It joins a drone's leg to the underside of its centre plate. Datum: the point where the leg's axis meets the plate.

- Leg: 20 mm tube, leaning 20.5° outward, with a fore-and-aft M4 cross bolt 48 mm down the leg. It must come off for repair.
- Plate: 2 mm thick, with three M4 clearance holes on a 21 mm circle round the datum, one of them directly inboard.
- A plastic shell is later raised straight up past it. The shell's floor ends 33 mm below the plate, with a 38 mm hole centred 14.8 mm outboard.
- A rubber boot in that hole seals on a round of 26 mm.
- Hard landing right under the leg: 1.1 kN up it.
- Mud, chemicals. 1,200 a year.

A landing pushes 1.1 kN up the leg. Across the plate that gives 1.1 × sin 20.5° = 0.39 kN, or 130 N on each of three screws, which is easy for M4.

The part is round about the leg's axis, so it is turned from 6061 and its top is then milled at 20.5° to lie flat on the plate. Three M4 threads, 9 mm deep, are drilled square to that face.

The bore is 20.1 mm and takes 38 mm of the leg, nearly two diameters. Its floor, 20 mm below the datum, takes the landing on the tube's end and leaves solid metal for the threads.

The head is 36 mm, wide enough to surround the screw circle. Below it the body narrows to 26 mm, for the boot and so that the shell's hole passes over it. A 4.5 mm cross hole takes the leg's bolt. Anodised.

CAD program (build123d, mm):

```python
"""Leg socket. Z runs up the leg; its slanted face lies under the lower plate."""

import math
from build123d import *

M4_CLEAR = 4.5
GEAR_D = 20
LEG_SPLAY = 20.5
SOCKET_HEAD_D, SOCKET_D, SOCKET_LENGTH, SOCKET_SEAT, SOCKET_BOLT, SOCKET_PCD = 36, 26, 58, 20, 48, 21
SIN, COS = math.sin(math.radians(LEG_SPLAY)), math.cos(math.radians(LEG_SPLAY))


def at(origin=(0, 0, 0), z=(0, 0, 1), x=None):
    """The place whose Z, and X if given, point those ways."""
    return Location(Plane(origin, x_dir=x, z_dir=z))


def half_section(*points, plane=Plane.XZ):
    """What is revolved: (radius, height) corners."""
    with BuildSketch(plane) as sketch:
        Polygon(*points, align=None)
    return sketch.sketch


def polar(radius, count, start=0):
    return [(radius * math.cos(a := math.radians(start + 360 * k / count)), radius * math.sin(a)) for k in range(count)]


def across(z, angle=90):
    """A line square through the Z axis at that height."""
    return at((0, 0, z), z=(math.cos(math.radians(angle)), math.sin(math.radians(angle)), 0))


SOCKET_FACE = Plane(origin=(0, 0, 0), x_dir=(COS, 0, -SIN), z_dir=(SIN, 0, COS))
SOCKET_THREAD = 9


def leg_socket_blank():
    head, r, bore, top = SOCKET_HEAD_D / 2, SOCKET_D / 2, (GEAR_D + 0.1) / 2, 8
    return half_section((0, top), (0, -SOCKET_SEAT), (bore, -SOCKET_SEAT), (bore, 0.5 - SOCKET_LENGTH), (bore + 0.5, -SOCKET_LENGTH), (r - 0.5, -SOCKET_LENGTH), (r, 0.5 - SOCKET_LENGTH), (r, -22), (head, -17), (head, top))


with BuildPart() as socket:
    revolve(leg_socket_blank(), Axis.Z)
    split(bisect_by=SOCKET_FACE, keep=Keep.BOTTOM)
    with Locations(SOCKET_FACE), Locations(*polar(SOCKET_PCD / 2, 3, 60)):
        Hole(2, SOCKET_THREAD)
    with Locations(across(-SOCKET_BOLT)):
        Hole(M4_CLEAR / 2)

result = socket.part
```
